A vessel is tipped by a gearbox through this shaft, which also carries one end of the vessel and its suction air. Distances run outward from the face of the vessel's hub.

- Hub: a 30 mm recess 10.5 mm deep with the air passage at its bottom, and six M10 threads on a 72 mm circle.
- The shaft goes in from outside through a 106 mm hole.
- Self-aligning bearing, 45 mm bore, from 49 to 101 mm.
- Gearbox sleeve, 40 mm bore with a 12 mm keyway, from 106 to 246 mm.
- Stop lever with a 32.3 mm square hole, from 246 to 266 mm.
- Rotary air union with a G 3/8 male thread at the outer end.
- Torque 450 Nm, also against the stops; 2,000 N radial load.
- Air at 0.95 bar below atmosphere with traces of brine; bore at least 10 mm.
- 60 a year.

Everything sits on one axis, so this is a turned part in stainless 304, drilled through at 12 mm from both ends because of its 278 mm length.

At the hub a spigot of 29.95 mm centres it, and an O-ring in its groove seals the air. The flange is 100 mm across, so it passes the 106 mm hole, and 14 mm thick. Six M10 screws share 450 Nm at 36 mm radius, about 2.1 kN each.

Diameters fall outwards, 45 then 40 mm, so bearing and gearbox slide on in turn. The step at 106 mm locates the gearbox sleeve. A keyseat 125 mm long keeps the pressure on the key's side near 65 MPa.

The end is milled to a 32 mm square for the stop lever, which therefore cannot be fitted loose on a round. This is the weakest section: with the G 3/8 thread inside, 450 Nm gives about 70 MPa in shear, against roughly 120 at yield.

The part in FreeCAD (millimetres):

```python
"""Tilt shaft, along z from the inner end of its spigot; the hub's face is at z = 10.

Places named _X count from the vessel's middle, 332 mm inside the hub's face.
"""

from math import cos, radians, sin
import FreeCAD as App
import Part
from FreeCAD import Vector


def polar(r, angle):
    return r * cos(radians(angle)), r * sin(radians(angle))


def ring_of(r, count, first=0):
    return [polar(r, first + 360 * k / count) for k in range(count)]


TUBE = 50
TUBE_R = 4
SPAN = 335
R = 300
SHELL_T = 3
R_OUT = R + SHELL_T
SQUARE = 32
PAD_D = 100
FLANGE_BEARING = (45, 137, 52)
FLOAT = 4  # gap between the bearing and the gearbox
HUB_FACE = 29
SPIGOT = 10
TILT_BOLTS = ring_of(36, 6, 30)
TILT_GEAR_W = 130
SWITCH_T = 10
LEVER_T = 20
PIVOT_X = SPAN + TUBE - TUBE_R
GEAR_X = PIVOT_X + FLANGE_BEARING[2] + FLOAT
SWITCH_X = GEAR_X + TILT_GEAR_W
LEVER_X = SWITCH_X + SWITCH_T + 1
SHAFT_X, SHAFT_END = R_OUT + HUB_FACE - SPIGOT, LEVER_X + LEVER_T + 2
TILT_KEY = (12, 8, 125)
TILT_KEY_X = GEAR_X + 70


def turned(profile, edge=0.5):
    """A round body along z from its half profile of (diameter, z), anticlockwise, with its outer corners chamfered."""
    points = [Vector(d / 2, 0, z) for d, z in profile]
    outline = []
    for before, p, after in zip(points[-1:] + points[:-1], points, points[1:] + points[:1]):
        back, ahead = (before - p).normalize(), (after - p).normalize()
        if back.cross(ahead).y > 0:
            outline += [p + back * edge, p + ahead * edge]
        else:
            outline.append(p)
    face = Part.Face(Part.makePolygon(outline + outline[:1]))
    return face.revolve(Vector(0, 0, 0), Vector(0, 0, 1), 360)


def slot(x, z, length, width, depth):
    """A round-ended slot along z, centred on (x, 0, z) and going depth towards +x."""
    r = width / 2
    low, high = z - length / 2 + r, z + length / 2 - r
    outline = Part.Wire([
        Part.LineSegment(Vector(x, r, low), Vector(x, r, high)).toShape(),
        Part.Arc(Vector(x, r, high), Vector(x, 0, high + r), Vector(x, -r, high)).toShape(),
        Part.LineSegment(Vector(x, -r, high), Vector(x, -r, low)).toShape(),
        Part.Arc(Vector(x, -r, low), Vector(x, 0, low - r), Vector(x, r, low)).toShape(),
    ])
    return Part.Face(outline).extrude(Vector(depth, 0, 0))


length = SHAFT_END - SHAFT_X
bearing_d = FLANGE_BEARING[0] - 0.02
bearing_end = GEAR_X + 1 - SHAFT_X

shaft = turned([
    (12, 0), (29.95, 0), (29.95, 3),
    (26, 3), (26, 6.3),
    (29.95, 6.3), (29.95, SPIGOT),
    (PAD_D, SPIGOT), (PAD_D, SPIGOT + 14),
    (bearing_d, SPIGOT + 14), (bearing_d, bearing_end),
    (39.98, bearing_end), (39.98, length),
    # G 3/8 for the rotary union
    (16.66, length), (16.66, length - 14),
    (15.25, length - 14), (15.25, length - 20),
    (12, length - 20),
])

bolt_holes = [Part.makeCylinder(11 / 2, SPIGOT + 14, Vector(x, y, 0)) for x, y in TILT_BOLTS]

keyseat = slot(40 / 2 - 5, TILT_KEY_X - SHAFT_X, TILT_KEY[2], TILT_KEY[0], TILT_KEY[1])

# everything outside the square for the lever
square_z, square_h = LEVER_X - SHAFT_X, SHAFT_END - LEVER_X
flats = SQUARE - 0.08
square = Part.makeBox(2 * SQUARE, 2 * SQUARE, square_h, Vector(-SQUARE, -SQUARE, square_z)).cut(
    Part.makeBox(flats, flats, square_h, Vector(-flats / 2, -flats / 2, square_z))
)

result = shaft.cut(bolt_holes).cut(keyseat).cut(square).removeSplitter()
Part.show(result)
```
